The drone's electronics tray and the cover above it need something firm to screw into, because the body's side walls are foam. Design that piece; one goes on each side, so 2,000 a year.

x is from the centreline, y aft from the spinner's tip, z up from the thrust line. The tray's ears rest at z 60, with screws at x 56, y 338 and y 376. The cover's post also rests at z 60, with its screw at x 56, y 360. All are 2.2 x 6.5 mm tapping screws through 2 mm of plastic.

The tray's side is at x 51. The body's outer skin spreads into the wing's root here: near y 330 it is at about x 98 at z 60. Over x 78 it is at about z 73, and at y 324 at about z 71. 8 mm of foam should remain inside it. Beside the tray the side wall is thickened: its foam reaches in to about x 60, and below about z 54, as a shelf, to x 52. Tray, board, cover and aerial weigh under 0.2 kg, so a 3 g gust gives 6 N. Some dew may drip on it, at -10 to 40 °C.

Six newtons is little, but foam won't hold a screw that comes out for service. Plywood does, and it glues well to foam. A flat laser-cut piece needs no tooling.

The rail is 6 mm thick: the screws reach 6.5 - 2 = 4.5 mm into it and don't come through. It measures 20.5 x 54 mm, from x 51.5 to 72. That clears the tray's side by 0.5 mm. Straight out from its upper edge about 26 mm of foam is left, as the wing's root lies outside it. The skin is nearest above the front end, 6 mm out, 5 mm forward and 11 mm up, so about √(6² + 5² + 11²) = 13 mm is left, more than the 8 mm asked. The outer part of its width can be glued into a slot in the side wall.

Three pilot holes of 1.6 mm stand in one row at x 56, which is 4.5 mm from the inner edge. They are drilled in a jig. The corners are rounded to 2 mm. The piece is the same from both faces, so one shape serves left and right. Drips can wet the bare plywood, so it needs a damp test.

The part in CadQuery (millimetres):

```python
"""The left rail. x and y are the brief's; z = 0 is the middle of its thickness, 57 above the thrust line."""

import cadquery as cq

TRAY_EARS = (338, 376)
EAR_X = 56
COVER_SCREW_Y = 360
RAIL_X, RAIL_Y, RAIL_T, RAIL_PILOT = (51.5, 72), (329, 383), 6, 1.6

result = (
    cq.Workplane("XY")
    .center(sum(RAIL_X) / 2, sum(RAIL_Y) / 2)
    .rect(RAIL_X[1] - RAIL_X[0], RAIL_Y[1] - RAIL_Y[0])
    .extrude(RAIL_T / 2, both=True)
    .edges("|Z")
    .fillet(2)
    .copyWorkplane(cq.Workplane("XY", origin=(0, 0, RAIL_T / 2)))
    .pushPoints([(EAR_X, y) for y in (*TRAY_EARS, COVER_SCREW_Y)])
    .hole(RAIL_PILOT)
)
```
